- Closes the gap that a serving robot's front cover leaves round its lidar, so that spills don't reach the electronics behind.
- Datum: floor, middle of the robot; x forward.
- Front cover: slides on from the front, so it is cut open round the lidar. Its deck has its underside at z = 152.5 at x = 97 and falls forward by 0.6 degrees; the way in it narrows from 75 mm at x = 97 to 73 beside the lidar, and ends at x = 231. Its back wall, x = 97 to 100, has a way 75 wide and reaches z = 185.6.
- Lidar: upright, 68 mm across, at x = 195. Its USB socket faces the rear at x = 160, with its top at z = 139. Its view ahead and to the sides, between z = 155 and 182, must stay free.
- Upper chassis plate: underside at z = 186, 4.5 mm holes at (109, ±29).
- No load but its own weight. 3,000 a year.

The gap has a floor and a back, and the only thing to hang from is the plate above. One strip bent twice gives all three faces: 1.9 mm DC01, laser-cut and powder-coated.

It is 92 mm wide and runs forward to x = 241, so it laps the cover's edges by 8 to 10 mm, except at the back's top corners. It lies behind the back wall with a gap of 0.7. The top of the floor starts at z = 150.8, 1.7 below the deck: with a gap of 0.7 there too, the bend between floor and back, whose inside radius is 2, would leave the cover's edge only 0.2. So the edge has 0.7, of which 0.1 is left when the upper bend is 1 degree out.

The floor falls forward by 3 degrees, so that a spill runs to its front end and drips off there, ahead of the electronics. The deck's own 0.6 degrees wouldn't do: bends from a press brake are commonly out by 1 degree, which could turn that fall backward and lift the front end by 2.5 mm, into the deck. With 3, the floor still falls by 1 degree when both bends are 1 degree out. In return, the gap under the deck widens to 7.8 mm at the front end. A splash can pass it sideways there, but falls beside the lidar, ahead of the electronics.

A 71 mm hole rings the lidar with at least 1.3 mm to spare, because bends that are 1 degree out shift it by up to 0.8. Water can pass that gap: what lands behind the lidar runs forward into it, and would drip onto the lidar's USB socket 6.5 mm below. So a ring of closed-cell foam, 64 mm inside, 84 outside and 3 thick, is stuck under the floor round the hole after coating. The lidar squeezes it by 2 mm all round, and the water runs on past the lidar to the front end. The ring's underside is 3.5 mm above the socket. It is a piece of its own, so the model below shows only the steel. The top flange is narrowed to 73.6 mm, because it has to pass through the 75 mm way in the back wall. The same cut takes the top 4.5 mm off the back's sides, which leaves a slit 0.8 mm wide at each side of the flange. It is 31 mm above the floor, out of reach of running water, but a splash can pass it. Two M4 clinch nuts in the flange take the screws from above.

The model, in OpenSCAD:

```openscad
// Slot filler. Hangs from the upper plate, rings the lidar, and laps under the front cover's deck and behind its back wall. Its floor falls forward.

$fn = 96;
eps = 0.01;

SIDES = [-1, 1];  // right, left
WALL = 3;  // moulded covers
THIN = 1.9;
CLINCH_HOLE = 5.4;  // for an M4 self-clinching nut
SLOT_Z0 = 155;
FRONT_END_X = 97;
UPPER_Z = 186;
LIDAR_X = 195;
LIDAR_D = 68;
FILLER_HALF = 46;
FILLER_GAP = 0.7;
FILLER_SCREWS = [for (s = SIDES) [109, s * 29]];
FILLER_DROP = 1;  // keeps the bend's radius off the cover's edge
FILLER_FALL = 3;  // degrees, more than both bends' errors together

FILLER_X0 = FRONT_END_X - FILLER_GAP;
FILLER_X1 = LIDAR_X + FILLER_HALF;
FILLER_Z = SLOT_Z0 + 0.5 - WALL - FILLER_GAP - FILLER_DROP;
FILLER_TAB_X = 118;  // end of the tab under the upper plate
FILLER_R = 2;  // inside radius of the bends

// Height of the floor's upper face at x
function floor_z(x) = FILLER_Z - (x - FILLER_X0) * tan(FILLER_FALL);

function arc(centre, r, from, to, steps = $fn / 4) =
    [for (i = [0 : steps])
        let (a = from + (to - from) * i / steps)
        centre + r * [cos(a), sin(a)]];

function reversed(points) = [for (i = [len(points) - 1 : -1 : 0]) points[i]];

// One face of the bent sheet, d out from its inside face: floor, wall, tab
function sheet_face(d) =
    let (x = FILLER_X0 + FILLER_R,
         low = [x, floor_z(x) + FILLER_R / cos(FILLER_FALL)],
         high = [x, UPPER_Z - THIN - FILLER_R])
    concat(
        [[FILLER_X1, floor_z(FILLER_X1)] - d * [sin(FILLER_FALL), cos(FILLER_FALL)]],
        arc(low, FILLER_R + d, 270 - FILLER_FALL, 180),
        arc(high, FILLER_R + d, 180, 90),
        [[FILLER_TAB_X, UPPER_Z - THIN + d]]
    );

// The section of the bent sheet, x by z
module folded() {
    polygon(concat(sheet_face(0), reversed(sheet_face(THIN))));
}

module filler() {
    difference() {
        rotate([90, 0, 0])
            linear_extrude(2 * FILLER_HALF, center = true)
                folded();

        // the tab is narrower than the wall
        for (s = SIDES)
            translate([90, s > 0 ? LIDAR_D / 2 + 2.8 : -50, UPPER_Z - 4.5])
                cube([30, 50 - (LIDAR_D / 2 + 2.8), 4.5 + eps]);

        // a foam ring under the floor seals this hole
        translate([LIDAR_X, 0, FILLER_Z - 8])
            rotate([0, FILLER_FALL, 0])
                cylinder(d = LIDAR_D + 3, h = 5, $fn = 192);

        for (p = FILLER_SCREWS)
            translate([p[0], p[1], UPPER_Z - THIN - eps])
                cylinder(d = CLINCH_HOLE, h = THIN + 2 * eps);
    }
}

filler();
```
